- Shelf for the flight electronics in a drone's nose; also ties the nose covers to the frame. 2,000 a year.
- Datum: the frame's front face, at the shelf's underside; x forward, z up.
- Frame: M4 threads at z = 20, y = 0 and ±36; grommets for leads, 29 across, at z = 20, y = ±64.
- Covers: M3 spacers stand on the shelf at (20, ±122) and (87, ±56), and screws come up through it.
- Heat sink below, 42 × 150 at (31, 0): M3 threads at (31, ±50). About 10 W must reach it.
- On top, taped down: controller 46 × 72 at (46, 0), hub 38 × 44 at (56, −88), radio 40 × 48 at (56, 88), power module 22 × 52 at (85, 0); about 0.25 kg in all.
- Room inside the covers: y = ±152 at the frame, about ±130 at x = 68 and ±60 at x = 99.
- Sealed bay; vibration and landing shocks.

The shelf has to be flat, stiff and a good path for heat, so I use 2 mm 5052-H32 sheet, laser-cut with one bend.

A flange 28 mm high and 96 mm wide turns up against the frame. It carries the three M4 screws in line, 20 mm above the underside. The shelf widens to 276 mm only 2.5 mm beyond the bend, so the brake never bends the wide part and the corners do not tear.

The shelf reaches 98 mm forward and narrows toward the nose, inside the covers. Four 3.4 mm holes at its edges let the cover screws pass into the spacers, which clamp the sheet between the covers. The covers stiffen its free end, but no screw ties them to the frame, so the bend and the three M4 screws carry them too.

Two more holes draw the heat sink against the underside. The sheet carries heat to it from the radio, which lies mostly beyond the sink's end. The modules are taped, so they need no holes. Tumbled edges protect the leads, and the tray is anodised.

CAD program (OpenSCAD, mm):

```openscad
// Front tray.

$fn = 96;

BOTH = [-1, 1];
CLEAR_3 = 3.4;
CLEAR_4 = 4.5;
FRAME_Z = 618;
CROSS_X = 268;
CROSS_W = 40;
FRAME_END = CROSS_X + CROSS_W / 2;
SHEET_T = 2;
BEND_R = 2;
TRAY_Z = 598;
POSTS = [[308, 122], [375, 56]];
TRAY_EDGE = [[345, 128], [386, 58]];
TRAY_FLANGE = 96;
TRAY_FLANGE_H = 28;
TRAY_SCREW_Y = [-36, 0, 36];
SINK_X = 319;
SINK_SCREW_Y = 50;
SHOULDER_X = 6.5;  // where the tray widens behind the bend
eps = 0.01;

function unit(v) = v / norm(v);

// The points that round corner p, between a and b, to radius r.
function arc(a, p, b, r) =
    let (
        u = unit(a - p),
        v = unit(b - p),
        half = acos(u * v) / 2,
        centre = p + unit(u + v) * r / sin(half),
        first = p + u * r / tan(half) - centre,
        start = atan2(first[1], first[0]),
        turn = (u[0] * v[1] - u[1] * v[0] < 0 ? 1 : -1) * (180 - 2 * half),
        steps = $fn / 4
    )
    [for (i = [0:steps]) centre + r * [cos(start + turn * i / steps), sin(start + turn * i / steps)]];

// A polygon through corners [x, y, radius].
module outline(corners) {
    n = len(corners);
    xy = [for (c = corners) [c[0], c[1]]];
    polygon([
        for (i = [0:n - 1])
            each corners[i][2] == 0
                ? [xy[i]]
                : arc(xy[(i + n - 1) % n], xy[i], xy[(i + 1) % n], corners[i][2])
    ]);
}

module tray_plate() {
    half = concat(
        [
            [SHEET_T + BEND_R, TRAY_FLANGE / 2, 0],
            [SHOULDER_X, TRAY_FLANGE / 2, 2],
            [SHOULDER_X, 138, 4]
        ],
        [for (c = TRAY_EDGE) [c[0] - FRAME_END, c[1], 6]]
    );
    other = [for (i = [len(half) - 1:-1:0]) [half[i][0], -half[i][1], half[i][2]]];

    linear_extrude(SHEET_T)
        difference() {
            outline(concat(half, other));
            for (b = BOTH, c = concat(POSTS, [[SINK_X, SINK_SCREW_Y]]))
                translate([c[0] - FRAME_END, b * c[1]])
                    circle(d = CLEAR_3);
        }
}

// The upright flange and its bend, running into the plate.
module tray_flange() {
    top = TRAY_FLANGE_H + 1;
    intersection() {
        rotate([90, 0, 0])
            linear_extrude(TRAY_FLANGE + 2, center = true)
                outline([
                    [0, top, 0],
                    [0, 0, SHEET_T + BEND_R],
                    [SHOULDER_X, 0, 0],
                    [SHOULDER_X, SHEET_T, 0],
                    [SHEET_T, SHEET_T, BEND_R],
                    [SHEET_T, top, 0]
                ]);
        translate([-eps, 0, 0])
            rotate([90, 0, 90])
                linear_extrude(SHOULDER_X + 2 * eps)
                    difference() {
                        outline([
                            [-TRAY_FLANGE / 2, -1, 0],
                            [TRAY_FLANGE / 2, -1, 0],
                            [TRAY_FLANGE / 2, TRAY_FLANGE_H, 3],
                            [-TRAY_FLANGE / 2, TRAY_FLANGE_H, 3]
                        ]);
                        for (y = TRAY_SCREW_Y)
                            translate([y, FRAME_Z - TRAY_Z])
                                circle(d = CLEAR_4);
                    }
    }
}

// The origin is on the frame's front face.
union() {
    tray_plate();
    tray_flange();
}
```
